This shell holds a robot's shoulder drive and carries the upper arm on a side branch. Sizes in mm; z runs from the motor flange's seat toward the output, angles from the branch.

- Reducer, 178 across, in front of an 8 thick motor flange: twelve M6 on 166 from 0°, reaching z = -14; a 3 mm pin at 195°.
- Output seal 180 x 8, outermost. The next link begins at z = 62.
- Motor unit, 136 across, enters from the output end.
- Cap at z = -146: 186, spigot 165.6, eight M3 on 177 from 22.5°, the last shifted back by 6° to 331.5°; O-ring 166 x 1.5.
- Branch axis at z = -45. The arm's flange, 160 x 8, ends flush 115 from the joint axis: twelve M6 on 146 from 15°, a 6 mm dowel at 0°, toward the output. It is bedded in flange sealant.
- A 12 mm cable bundle passes from branch to cap.
- Branch bending: 1700 N m. IP54. 1,000 yearly.

The shell must be light, sealed and open at three ends, with a ledge inside for the reducer's screws. Its room is 174 mm wide, but the cap end narrows to 166 mm and the ledge to 152 mm, so no solid core can be drawn. I cast it in A356 in a gravity die round a sand core, then mill the three ends.

The barrel is 186 mm with a 6 mm wall round the motor; the bores leave 4 mm round the reducer and 3 mm round the output seal. The ledge is 14 mm thick, to use the M6 screws' full reach. At the cap the wall thickens to 10 mm, which takes the M3 threads and an O-ring step; it slopes back at 45°. The cables have 19 mm between motor and wall.

The branch is 170 mm with a 6.5 mm wall: 1700 N m over 131,000 mm³ gives 13 MPa. Behind the arm's flange it narrows to 130 mm, which leaves metal for the threads. A 10 mm blend joins branch and barrel.

The part in build123d (millimetres):

```python
"""Shoulder housing. Here z = 0 is the reducer's rear face, 8 mm from the motor flange's seat toward the output: each z is the brief's less 8."""

import math
from collections import namedtuple
from functools import cache
from build123d import *

LEAD = 0.5  # lead-in chamfer
GAP = 1  # between two links
ODD = 6  # degrees: one screw of a circle stands off its even place, so that the piece fits one way only
Metric = namedtuple("Metric", "pitch drill clear head counterbore key flat_key")
METRIC = {
    2.5: Metric(0.45, 2.05, 2.9, 4.5, 5, 2, 1.5), 3: Metric(0.5, 2.5, 3.4, 5.5, 6, 2.5, 2), 4: Metric(0.7, 3.3, 4.5, 7, 8, 3, 2.5),
    5: Metric(0.8, 4.2, 5.5, 8.5, 9.5, 4, 3), 6: Metric(1, 5, 6.6, 10, 11, 5, 4), 10: Metric(1.5, 8.5, 11, 16, 18, 8, 6),
    12: Metric(1.75, 10.2, 13.5, 18, 20, 10, 8),
}
FLAT_HEAD = 2.24  # ISO 10642: head over thread diameter
SUNK = 0.3  # a countersunk head lies this far under a curved face
POINT = 140  # drill point angle
LARGE_PLUG = (20, 24, 11)
MEDIUM_PLUG = (20, 18, 11)
SMALL_PLUG = (12, 13, 7)
Loom = namedtuple("Loom", "name core bend plug bore hole")
ARM_LOOM, WRIST_LOOM = Loom("Large", 5, 20, LARGE_PLUG, 12, 17), Loom("Small", 2.5, 10, SMALL_PLUG, 6, 10)
Lead = namedtuple("Lead", "core bend plug")
Bridge = namedtuple("Bridge", "name size apart pitch")
HEAVY_BRIDGE, LIGHT_BRIDGE = Bridge("Large", (6, 5, 1), 9.8, 10), Bridge("Small", (3.3, 3.3, 1), 6, 7)
Key = namedtuple("Key", "size length shaft hub")
JOINT_TABLE = dict(
    name=("Large", "Medium", "Small"),  # J1 and J2; J3; J4 to J6
    barrel=(186, 150, 106),
    front=(106, 94, 68),  # neck's axis to the rim
    back=(108, 82, 63),  # neck's axis to the top of the cap
    wall=(6, 5, 4),
    ledge=(14, 12, 9),  # the ring that the cartridge is screwed to
    ledge_bore=(152, 120, 78),
    gear=(45, 32, 20),  # frame size of the reducer
    ratio=(121, 121, 101),  # flexspline held, circular spline out
    gear_d=(178, 142, 90),
    gear_circle=(166, 132, 84),
    gear_m=(6, 5, 3),
    gear_screw=(60, 45, 30),
    hat=(5, 5, 4.5),  # rim of the flexspline
    ring_top=(38, 28, 18),  # outer ring of the crossed roller bearing
    roller=(8, 4.5, 2.8),  # its rollers; size 45 is ordered with the largest that its narrow ring takes
    spline_top=(57, 42, 29),
    spline_d=(144, 110, 70),
    pitch_d=(114, 81, 51),
    out_circle=(130, 100, 62),
    out_screw=(35, 30, 22),
    flange=(18, 16, 12),  # output flange
    flange_d=(164, 132, 92),
    tube_d=(30, 25, 17),  # output tube
    tube_bore=(25, 20, 13),
    tail=(28, 24, 16),  # its thread for the output encoder's ring
    tube_seal=((52, 7), (47, 7), (32, 5)),  # in the cam, on the output tube: diameter, width
    output_seal=(8, 4.5, 3.5),  # its width
    cam_seat=(35, 22, 14),  # front end of the motor shaft
    cam_m=(4, 4, 2.5),
    cam_screw=(16, 14, 8),
    cam_web=(9, 7, 5),
    shaft_bore=(34, 28, 19),
    front_bearing=((50, 65), (45, 58), (30, 42)),  # 6810, 6809, 6806
    retainer_d=(87, 78, 57.5),  # the plate behind its outer ring
    retainer_circle=(75, 67, 49),
    retainer_m=(3, 2.5, 2.5),
    retainer_screw=(8, 6, 6),
    rear_bearing=((45, 58), (35, 47), (25, 37)),  # 6809, 6807, 6805
    seal_d=(62, 55, 40),  # shaft seal ahead of the front bearing
    carrier_d=(136, 104, 76),
    carrier_flange=(8, 6, 5),
    rear_m=(5, 4, 3),
    rear_screw=(20, 18, 16),
    stator_d=(115, 85, 60),
    stator_bore=(87, 63, 43),
    stack=(50, 30, 16),
    winding=(6.5, 5.5, 4.5),
    stator_rim=(2.8, 2.2, 1.8),
    slots=(24, 18, 18),
    poles=(28, 20, 16),
    rotor_bore=(72, 51, 33),
    brake_d=(104, 78, 56),
    magnet=(14, 12, 10),  # the brake's body
    brake_m=(4, 3, 3),
    brake_screw=(30, 25, 25),
    key=(Key(4, 10, 2.5, 1.8), Key(3, 10, 1.8, 1.4), Key(2, 8, 1.2, 1)),  # for the brake's hub
    post=(35, 35, 30),  # standoffs under the encoder reader
    spacer=(18, 18, 12),  # standoffs under the driver
    board_d=(156, 122, 82),
    harness=(ARM_LOOM, ARM_LOOM, WRIST_LOOM),  # through the neck
    through=(ARM_LOOM, WRIST_LOOM, WRIST_LOOM),  # through the output tube
    bridge=(HEAVY_BRIDGE, HEAVY_BRIDGE, LIGHT_BRIDGE),
    lead=(Lead(4, 20, LARGE_PLUG), Lead(3.2, 13, MEDIUM_PLUG), Lead(1.6, 10, SMALL_PLUG)),
    cap_count=(8, 8, 6),  # screws round the cap
    gear_nm=(523, 178, 52), gear_mean=(806, 281, 64), peak=(1070, 459, 107),  # the reducer: at 2000 rpm, highest mean torque, repeated peak
    momentary=(2033, 892, 191), tilting=(1250, 580, 187),  # what it bears when the brake stops it, and the running moment on its bearing
    motor_nm=(8.2, 3.1, 0.8), amps=(37, 19, 7), brake_nm=(10, 3.5, 1.2), speed=(120, 120, 180),
    gear_grams=(5900, 2900, 810), motor_grams=(2155, 800, 270), brake_grams=(950, 500, 220),
)
EFFICIENCY = 0.75  # of a reducer
GEAR_SCREWS = 12
PILOT = 3  # depth of the pilots on circular spline and cam
CARTRIDGE_HOLE = 3.1
SEAL_STEP = 1  # the output seal's shoulder
BEARING_W = 7
SEAL_W = 5
RETAINER_PLATE = 2
PROUD = 0.1
SNAP_RING = (2.3, 1.5)
SNAP_PLAY = 0.05
SNAP_GROOVE, SNAP_DEPTH = 1.6, 0.4  # its groove, which keeps it spread, so that it clings beyond the motor's top speed
WINDING_AIR = 1  # at both ends of the potted windings
REAR_FLANGE, REAR_SPIGOT = 10, 2
ARMATURE, LINING, BRAKE_PLATE, AIR_GAP = 2.5, 3, 2, 0.1
ENCODER_RING = 3
ENCODER_GAP = 2
TAIL_STOP = 1
TAIL_THREAD = 3
BOARD, GRIP_PLATE = 1.6, 2
LIP, LIP_LENGTH = 10, 12  # inside the housing's cap end
GLAND = (2, 1.2)
GRIP_RIM = 2
CAP_HEIGHT = 7
CAP_RING = 9
BAND = 1.2


class Joint:
    """One column of the table, and the levels along the axis that follow from it."""

    def __init__(self, column):
        vars(self).update({key: row[column] for key, row in JOINT_TABLE.items()})
        self.socket = self.spline_top - PILOT  # where the next link begins
        self.face = self.socket + self.flange
        self.rim = self.socket - GAP
        self.neck = self.rim - self.front
        self.end = self.neck - self.back + CAP_HEIGHT
        self.seat = -self.carrier_flange
        self.hub = self.seat + BEARING_W + 2 + SEAL_W
        self.bearing = self.seat - PROUD  # rear face of the fixed bearing
        self.groove = self.bearing + BEARING_W + SNAP_RING[1] + SNAP_PLAY - SNAP_GROOVE
        self.groove_d = self.front_bearing[0] - 2 * SNAP_DEPTH
        self.stack_top = self.seat - RETAINER_PLATE - WINDING_AIR - self.winding
        self.stack_end = self.stack_top - self.stack
        self.carrier_end = self.stack_end - self.winding - WINDING_AIR - REAR_SPIGOT
        self.rear_seat = self.carrier_end + REAR_SPIGOT
        self.rear = self.carrier_end - REAR_FLANGE
        self.disc = self.rear - self.magnet - ARMATURE - AIR_GAP
        self.brake_end = self.disc - LINING - AIR_GAP - BRAKE_PLATE
        self.reader = self.rear - self.post
        self.rings = self.reader + ENCODER_GAP
        self.shaft_end = self.rings + ENCODER_RING + 1
        self.tube_end = self.rings - TAIL_THREAD + TAIL_STOP
        self.plate = self.reader - BOARD - GRIP_PLATE
        self.board = self.plate - self.spacer
        self.cam_top = self.spline_top - 1.5
        self.hat_bore = self.spline_d + 2
        self.hat_ring, self.spline_ring = self.hat_bore + 3, self.pitch_d + 3  # bores of the reducer's O-rings
        self.output_seal_d = self.gear_d + 2 * SEAL_STEP
        self.plate_d = self.barrel - 2 * LIP - 1
        self.inlet = (self.plate_d - self.harness.hole) / 2 - GRIP_RIM  # radius of the grip for the loom from the neck
        self.rear_circle = (self.carrier_d + self.stator_d) / 2
        self.cam_circle = (self.front_bearing[0] + self.shaft_bore) / 2
        self.brake_circle = self.brake_d - 8
        self.cap_circle = self.barrel - CAP_RING
        self.rated = min(self.gear_mean, int(self.motor_nm * self.ratio * EFFICIENCY))


LARGE = Joint(0)
Socket = namedtuple("Socket", "d bore depth row m screw count")
Root = namedtuple("Root", "d bore depth circle m screw count")
UPPER_ROOT = Root(170, 160, 8, 146, 6, 20, 12)
PIN_D = 4
PIN_OUT = 3
ROOT_DOWEL = 6
ROOT_DOWEL_DEPTH = 8
Neck = namedtuple("Neck", "end length blend")
SHOULDER_NECK = Neck(UPPER_ROOT, 115, 10)


def broken(outline):
    """An outline of (r, z) corners, with those that carry a third number chamfered by it."""
    points = []
    for before, corner, after in zip(outline[-1:] + outline[:-1], outline, outline[1:] + outline[:1]):
        if not any(corner[2:]):
            points.append(corner[:2])
            continue
        for other in (before, after):
            share = corner[2] / math.dist(corner[:2], other[:2])
            points.append(tuple(a + (b - a) * share for a, b in zip(corner[:2], other[:2])))
    return points


def half_section(outline):
    """The half section of a round piece, ready to revolve; it lies away from the neck."""
    with BuildSketch(Plane((0, 0, 0), x_dir=(-1, 0, 0), z_dir=(0, 1, 0))) as half:
        Polygon(*broken(outline), align=None)
    return half.sketch


def annulus(bore, d, z0, z1, edge=0):
    return [corner + (edge,) for corner in ((bore / 2, z0), (d / 2, z0), (d / 2, z1), (bore / 2, z1))]


FLIP = Rot(180, 0, 0)
UP = (Align.CENTER, Align.CENTER, Align.MIN)
DOWN = (Align.CENTER, Align.CENTER, Align.MAX)


def circle(d, count, z, start=0, under=False):
    """Places on a bolt circle; their z points out of the face, which looks down if under."""
    return [Rot(0, 0, start + k * 360 / count) * Pos(d / 2, 0, z) * (FLIP if under else Pos()) for k in range(count)]


def radial(d, count, z, start=None):
    """Places round a cylinder, their z pointing outward; by default half a step off the x axis."""
    return [at * Rot(0, 90, 0) for at in circle(d, count, z, 180 / count if start is None else start)]


def drill_depth(m, depth):
    return depth + 2 * METRIC[m].pitch


@cache
def drilled(d, depth, thread=0, thread_depth=0):
    """A blind hole with the drill's point, and its thread at the major diameter."""
    point = d / 2 / math.tan(math.radians(POINT / 2))
    mouth = [(d / 2, -thread_depth), (thread / 2, -thread_depth), (thread / 2, 0)] if thread else [(d / 2, 0)]
    with BuildPart() as hole:
        revolve(half_section([(0, 0), (0, -depth - point), (d / 2, -depth), *mouth]), Axis.Z)
    return hole.part


def tapped(m, depth):
    return drilled(METRIC[m].drill, drill_depth(m, depth), m, depth)


@cache
def countersunk(m, depth, sunk=0):
    head, clear = FLAT_HEAD * m / 2 + sunk, METRIC[m].clear / 2
    with BuildPart() as hole:
        revolve(half_section([(0, sunk), (0, -depth), (clear, -depth), (clear, clear - head), (head + sunk, sunk)]), Axis.Z)
    return hole.part


def cut(hole, places):
    with Locations(*places):
        add(hole, mode=Mode.SUBTRACT)


def bore(d, depth, places):
    with Locations(*places):
        Cylinder(d / 2, depth, align=DOWN, mode=Mode.SUBTRACT)


def socket_screws(s):
    return radial(s.d - 2 * BAND, s.count, s.row)


def root_screws(root):
    return circle(root.circle, root.count, root.depth, 180 / root.count, under=True)


def root_dowel(root):
    return circle(root.circle, 1, root.depth, under=True)[0]


def one_way(places):
    return [Rot(0, 0, ODD) * places[0], *places[1:]]


def root_thread(root):
    return root.screw - root.depth + 1.5


@cache
def seat(end):
    """What is machined out of a socket or root; z runs inward from its end face."""
    r = end.bore / 2
    with BuildPart() as room:
        revolve(half_section([(0, 0), (r + LEAD, 0), (r, LEAD), (r, end.depth), (0, end.depth)]), Axis.Z)
        if isinstance(end, Socket):
            revolve(half_section(annulus(end.d - 2 * BAND, end.d + 2, 0, end.depth)), Axis.Z)  # step for the band
            with Locations((end.d / 2, 0, 0)):  # slot for the clocking pin
                Box(end.d / 2, PIN_D + 0.1, end.row + PIN_D / 2 + 0.5, align=(Align.MAX, Align.CENTER, Align.MIN))
    return room.part


def machine_end(end, at):
    cut(seat(end), [at])
    if isinstance(end, Socket):
        cut(countersunk(end.m, (end.d - end.bore) / 2, SUNK), [at * p for p in socket_screws(end)])
    else:
        cut(tapped(end.m, root_thread(end)), [at * p for p in root_screws(end)])
        cut(drilled(ROOT_DOWEL, ROOT_DOWEL_DEPTH), [at * root_dowel(end)])


def neck_end(z, neck):
    """The end face of a neck whose axis crosses the barrel's at z: z inward, x toward the module's output."""
    return Plane((neck.length, 0, z), x_dir=(0, 0, 1), z_dir=(-1, 0, 0)).location


def throat(end):
    """The cast opening behind a socket or root."""
    return end.bore - 8 if isinstance(end, Socket) else end.circle - 2 * end.m - 4


def neck_room(z, neck, wall):
    """The cast hollow of a neck, which narrows to the throat behind its seat."""
    wide, narrow = neck.end.d / 2 - wall - 0.5, throat(neck.end) / 2
    step = neck.end.depth + (4 if isinstance(neck.end, Socket) else 16)
    with BuildPart() as room:
        revolve(half_section([(0, step), (narrow - 1, step), (wide, step + wide - narrow + 1), (wide, neck.length), (0, neck.length)]), Axis.Z)
    return room.part.moved(neck_end(z, neck))


@cache
def housing_skin(j, neck, stock=0):
    """Barrel and neck, blended; stock lengthens the three ends."""
    with BuildPart() as skin:
        revolve(half_section(annulus(0, j.barrel, j.end - stock, j.rim + stock)), Axis.Z)
        with BuildSketch(Plane((0, 0, j.neck), x_dir=(0, 0, 1), z_dir=(1, 0, 0))):
            Circle(neck.end.d / 2)
        extrude(amount=neck.length + stock)
        fillet(skin.edges(Select.NEW), neck.blend)
    return skin.part


@cache
def housing_core(j, neck, stock=0):
    """The cast hollow; stock narrows the bores that are machined."""
    inner, lip, under = j.barrel / 2 - j.wall, j.barrel / 2 - LIP - stock, j.seat - j.ledge
    ledge, mouth, lip_top = j.ledge_bore / 2 - stock, j.gear_d / 2 - stock, j.end + LIP_LENGTH
    with BuildPart() as core:
        add(neck_room(j.neck, neck, j.wall))
        with Locations((0, 0, under - 2)):
            Box(400, 400, under - 2 - lip_top - LIP + j.wall - 1, align=DOWN, mode=Mode.INTERSECT)
        with Locations(neck_end(j.neck, neck) * Pos(0, 0, -stock)):
            Cylinder(throat(neck.end) / 2, neck.length, align=UP)
        revolve(half_section(annulus(0, j.barrel, under - 2, j.rim)), Axis.Z, mode=Mode.SUBTRACT)  # the wall runs on round the reducer
        revolve(half_section(annulus(0, j.barrel, j.end, lip_top + LIP - j.wall + 1)), Axis.Z, mode=Mode.SUBTRACT)
        revolve(half_section([(0, j.end - stock), (lip, j.end - stock), (lip, lip_top - stock), (inner, lip_top + LIP - j.wall), (inner, under, 1.2),
                         (ledge, under), (ledge, j.seat + stock), (mouth, j.seat + stock, stock), (mouth, j.rim + stock), (0, j.rim + stock)]), Axis.Z)
    return core.part


def gear_screws(j, z):
    return circle(j.gear_circle, GEAR_SCREWS, z)


def cartridge_pin(j, z):
    return circle(j.gear_circle, 1, z, 180 + 180 / GEAR_SCREWS)[0]


def cap_face(j):
    return Pos(0, 0, j.end) * FLIP


def cap_screws(j, z):
    return one_way(circle(j.cap_circle, j.cap_count, z, 180 / j.cap_count))


CAP_THREAD = 7
j = LARGE
neck = SHOULDER_NECK

lip, mouth = j.barrel / 2 - LIP, j.output_seal_d / 2
with BuildPart() as part:
    add(housing_skin(j, neck))
    add(housing_core(j, neck), mode=Mode.SUBTRACT)
    revolve(half_section([(0, j.rim - j.output_seal), (mouth, j.rim - j.output_seal), (mouth, j.rim - LEAD), (mouth + LEAD, j.rim), (0, j.rim)]), Axis.Z, mode=Mode.SUBTRACT)
    revolve(half_section(annulus(0, 2 * (lip + GLAND[0]), j.end, j.end + GLAND[1])), Axis.Z, mode=Mode.SUBTRACT)
    bore(j.gear_m, j.ledge, gear_screws(j, j.seat))
    cut(drilled(CARTRIDGE_HOLE, PIN_OUT + 1), [cartridge_pin(j, j.seat)])
    cut(tapped(3, CAP_THREAD), [cap_face(j) * p for p in cap_screws(j, 0)])
    machine_end(neck.end, neck_end(j.neck, neck))

result = part.part
```
